This bracket hangs a drone's swinging leg under the hub. Origin at the leg's pivot, x outward, y along its pin, z up, mm. It bolts to a flat plate at z 27.5 by M4 at x −37 and 1, y ±28.5. The pin runs in two flanged bushes, 10 outside, 7.5 long, flange 15 × 1, inside a fork 24.2 wide. At x −25 a vertical screw moves a barrel nut, 11 round with flats 9 apart, 15.3 up and down; the nut must not turn. The screw hangs in a bush, 8 outside, flange seat at z 26. Above it comes a motor mount: spigot 15 × 1.5, M3 at y ±12. A cover needs M3 at (−18,±28.5), a grommet 4.5 at (−37.5,10.5). The lowered leg, 27° off plumb, needs a stop for its inner face, 11.5 from its axis. Landing: screw 1,070 N down, pin 1,250 N up and 650 outward, nut 650 inward against its slot, 50 N m about x. 400 a year, outdoors.

A rough landing decides this one. Its 50 N m about x must pass from the pin to the plate beside the nut's slot, so I mill the whole bracket from 7075-T6, without joints.

The column is 15.5 × 14 and fits between the fork's cheeks. A slot 9.1 wide and 45 high guides the nut by its flats over the whole stroke. Near the slot's top the outer wall, 14 thick, carries nearly everything, since the inner wall, 3.2, meets the lug only round the slot's foot. In a wall 6.5 mm across x, 50,000 / 212 mm³ is about 235 MPa. The pin's push up and outward bends the same place the other way: (1,250 × 17.3 + 650 × 19) / 99 mm³ adds about 345, and the straight push 14. That is some 590 MPa, and 7075 yields at about 500, so 6.5 is too weak for this landing. I make the outer wall 12.2 across x, above the lug's slope, which the raised leg needs clear, and take the flange's edge out with it. The same sums then give 50,000 / 399, or 125, (1,250 × 14.4 + 650 × 19) / 347, or 87, and 7 for the straight push: about 220 MPa, less than half of the yield.

The pivot lug is 22 wide, so with both bush flanges it fills 24 of the fork's 24.2. The screw's bush sits in the bridge over the slot, and a 15 mm recess there centres the motor mount on the same axis. A toe at the column's foot, cut at 27°, stops the lowered leg. The flange is 4 thick and holds all the other screws.

The model, in CadQuery:

```python
"""Retract bracket. About the leg's pivot. Its slot guides the barrel nut and its toe stops the lowered leg; a landing hangs the lead screw by its collar on the bush in its top."""

import math
import cadquery as cq

CLEAR = {2: 2.4, 2.5: 2.9, 3: 3.4, 4: 4.5}  # ISO 273 medium
PLATE_T = 1.52
FLOOR_Z = 443
BELLY_Z = FLOOR_Z - PLATE_T
PIVOT_Z = 414
SPLAY = 27
LEVER = 25
NUT_FLATS = 9
COLUMN_W, COLUMN_T, COLUMN_FOOT, SLOT_FOOT, LUG_RADIUS, LUG_T, FLANGE_T = 15.5, 14, -26, -22.5, 8, 22, 4
PIVOT_BUSH, THRUST_BUSH = (8, 10, 7.5, 15, 1), (6, 8, 4, 12, 1)  # ISO 3547 steel-backed: bore, outside, length, flange and its thickness
MOUNT_PILOT = (15, 1.5)
THRUST_Z = BELLY_Z - PIVOT_Z - MOUNT_PILOT[1]
FLANGE_SCREWS = [(x, s * 28.5) for x in (-37, 1) for s in (-1, 1)]
COVER_SCREW = (-18, 28.5)
GEARMOTOR_EARS = 12
SWITCH_LEAD = (-37.5, 10.5, 4.5)
KNUCKLE_X = (-11.5, 12.6)


def turned(point, angle):
    """A point of a plane, turned about the origin."""
    c, s = math.cos(math.radians(angle)), math.sin(math.radians(angle))
    return point[0] * c - point[1] * s, point[0] * s + point[1] * c


def both_sides(half):
    """An outline from its half at +y."""
    return [*half, *[(p[0], -p[1], *p[2:]) for p in reversed(half) if p[1]]]


def figure(plane, points, depth):
    """Extrudes a polygon; a third number rounds that corner."""
    body = cq.Workplane(plane).polyline([p[:2] for p in points]).close().extrude(depth)
    for x, y, radius in (p for p in points if len(p) > 2):
        middle = plane.toWorldCoords((x, y, depth / 2)).toTuple()
        body = body.edges(cq.selectors.NearestToPointSelector(middle)).fillet(radius)
    return body


def span(width, middle=0):
    return middle - width / 2, middle + width / 2


top, (inner, outer) = BELLY_Z - PIVOT_Z, span(COLUMN_W, -LEVER)
toe = [turned((KNUCKLE_X[0], z), SPLAY) for z in (-15, -20.5)]

knee = turned((LUG_RADIUS, 0), 60)
column = figure(
    cq.Plane.named("XZ", origin=(0, COLUMN_T / 2, 0)),
    [
        (inner - 4, top),
        (inner - 4, top - FLANGE_T),
        (inner, top - FLANGE_T, 3.3),
        (inner, COLUMN_FOOT, 3),
        (toe[1][0] - 1, COLUMN_FOOT),
        toe[1],
        toe[0],
        (outer, toe[0][1], 3.3),
        (outer, -LUG_RADIUS, 3.3),
        (0, -LUG_RADIUS),
        (0, 0),
        knee,
        (outer + 9, 13.7, 6),
        (outer + 9, top),
    ],
    COLUMN_T,
)  # above the lug the outer wall is 12.2 thick, for a rough landing
slot = (
    cq.Workplane("XZ", origin=(-LEVER, COLUMN_T / 2, 0))
    .slot2D(-2 * SLOT_FOOT, NUT_FLATS + 0.1, 90)
    .extrude(COLUMN_T)
)
lug = cq.Workplane("XZ", origin=(0, LUG_T / 2, 0)).circle(LUG_RADIUS).extrude(LUG_T)

(x0, y), (x1, _) = FLANGE_SCREWS[1], FLANGE_SCREWS[3]
flange = (
    figure(
        cq.Plane.named("XY", origin=(0, 0, top - FLANGE_T)),
        both_sides([(x0 - 5, y + 5, 5), (x1 + 5, y + 5, 5), (x1 + 5, y - 6, 3), (outer + 9, y - 12, 6)]),
        FLANGE_T,
    )
    .faces(">Z")
    .workplane(origin=(0, 0, top))
    .pushPoints(FLANGE_SCREWS)
    .hole(CLEAR[4])
    .pushPoints([p for s in (-1, 1) for p in ((COVER_SCREW[0], s * COVER_SCREW[1]), (-LEVER, s * GEARMOTOR_EARS))])
    .hole(3)
    .pushPoints([SWITCH_LEAD[:2]])
    .hole(SWITCH_LEAD[2])
)

# a reamed hole with a lead-in at each end
r, end = PIVOT_BUSH[1] / 2, LUG_T / 2
pivot_seat = (
    cq.Workplane("XY")
    .polyline([(0, -end), (r + 0.3, -end), (r, 0.3 - end), (r, end - 0.3), (r + 0.3, end), (0, end)])
    .close()
    .revolve(360, (0, 0, 0), (0, 1, 0))
)

r, pilot = THRUST_BUSH[1] / 2, MOUNT_PILOT[0] / 2
thrust_seat = (
    cq.Workplane("XZ", origin=(-LEVER, 0, 0))
    .polyline([(0, 0), (r, 0), (r, THRUST_Z - 0.5), (r + 0.5, THRUST_Z), (pilot, THRUST_Z), (pilot, top), (0, top)])
    .close()
    .revolve(360, (0, 0, 0), (0, 1, 0))
)

result = column.cut(slot).union(lug).union(flange).cut(pivot_seat).cut(thrust_seat)
```
